- Spindle of a 5,000 rpm fan rotor; five years of continuous running at up to 60 °C.
- Datum: the shaft's front end; mm aft.
- Bush: bore 2.97, from 0 to 4.1. Press fit; carries 12 N·mm.
- Ball bearings: bore 3.00, from 7.1 to 11.1 and from 28.1 to 32.1. Both inner rings must slide on the shaft under a 3 N spring.
- Retaining clip DIN 6799, size 2.3 and 0.6 thick, directly behind the rear bearing. It holds the spring force and 0.6 N of air thrust.
- A label closes the space at 35.6.
- 100,000 a year.

Two fits on one diameter settle this shaft. At 2.99 mm it is 0.01 mm loose in the bearings, so the spring can move the inner rings, and 0.02 mm tight in the bush. A knurl at the front end adds grip against the torque.

Rings that slide can fret a soft shaft, so it is stainless steel 420: turned on drawn bar, hardened, then ground centreless.

The clip's groove is 2.3 mm across and 0.7 mm wide. Its rear edge lies at 32.7 mm, where the 0.6 mm clip comes to rest against the bearing. Behind it 1.4 mm of shaft remains as a shoulder for the clip's load. The total length is 34.1 mm, which leaves 1.5 mm to the label. Both ends have 0.2 mm chamfers to lead into bush and bearings.

CAD program (OpenSCAD, mm):

```openscad
// Shaft. Knurled where the bush grips it, and pressed in to a depth stop.
//
// Z runs aft from the fan's inlet face; the shaft's front end, the brief's datum, lies at z = 2.4.

$fn = 96;
eps = 0.01;

BUSH_Z = 2.4;
SHAFT_D = 2.99;  // the inner rings slide under the preload
SHAFT_END = 36.5;
GROOVE_D = 2.3;
GROOVE_W = 0.7;
CHAMFER = 0.2;
CLIP_T = 0.6;
TUBE_END = 34.5;
CLIP_END = TUBE_END + CLIP_T;

module groove() {
    translate([0, 0, CLIP_END - GROOVE_W])
        difference() {
            cylinder(r = SHAFT_D, h = GROOVE_W);
            translate([0, 0, -eps])
                cylinder(d = GROOVE_D, h = GROOVE_W + 2 * eps);
        }
}

module shaft() {
    difference() {
        rotate_extrude()
            polygon([
                [0, BUSH_Z],
                [SHAFT_D / 2 - CHAMFER, BUSH_Z],
                [SHAFT_D / 2, BUSH_Z + CHAMFER],
                [SHAFT_D / 2, SHAFT_END - CHAMFER],
                [SHAFT_D / 2 - CHAMFER, SHAFT_END],
                [0, SHAFT_END]
            ]);
        groove();
    }
}

shaft();
```
